People who reach behind a running servo motor must see a triangular warning sign before they touch its housing, which can reach about 110 °C. The sign goes on one painted side of the rear housing, 41 mm long and about 66 mm high between the corner channels, crowned to a radius of 200 mm. A step 0.2 mm high crosses that side 24.5 mm from its front. It must stay flat on that curve and survive wiping. We use 5,000 a year.

A self-adhesive PET film does this with no holes or screws. At 0.1 mm it bends to the 200 mm crown with almost no force to lift it again, and PET stands the surface temperature.

The triangle has sides of 22 mm before rounding, so it fits the 41 mm length with a margin at both ends. It crosses the 0.2 mm step, where the film has to be rubbed down. Its corners are rounded to 0.8 mm, because a sharp tip is where a cloth starts to peel a label. A steel-rule die cuts the outline from the roll.

A blank triangle does not tell anyone that the housing is hot. The film is therefore yellow, and before it is cut, the roll is printed in black with the hot-surface sign (ISO 7010 W017), point up. A two-part screen ink stands wiping and 110 °C. The die is set to the print and leaves a yellow rim about 1 mm wide, so that a cut slightly off its place does not clip the sign's black border.

CAD program (FreeCAD, mm):

```python
"""Warning label.

The origin is the middle of its back, 21.5 mm behind the front of the rear housing and halfway up its side; x runs along the motor, y up and z away from the housing.
"""

import math

import FreeCAD as App
import Part
from FreeCAD import Vector

FLANGE = 100
CROWN_R = 200
FILM = 0.1  # yellow PET, printed in black with ISO 7010 W017, point up; the print is not drawn
WARNING_SIDE = 22


def warning_outline():
    x = WARNING_SIDE / 2
    y = WARNING_SIDE * math.sqrt(3) / 4
    corners = [Vector(-x, -y, -5), Vector(x, -y, -5), Vector(0, y, -5)]
    triangle = Part.Face(Part.makePolygon(corners + corners[:1]))
    prism = triangle.extrude(Vector(0, 0, 10))
    upright = [e for e in prism.Edges if e.BoundBox.ZLength > 5]
    return prism.makeFillet(0.8, upright)


outline = warning_outline()

film = Part.makeCylinder(CROWN_R + FILM, 2 * FLANGE).cut(Part.makeCylinder(CROWN_R, 2 * FLANGE))
film.Placement = App.Placement(Vector(-FLANGE, 0, -CROWN_R), App.Rotation(Vector(0, 1, 0), 90))
film = film.common(outline)

result = film
Part.show(result)
```
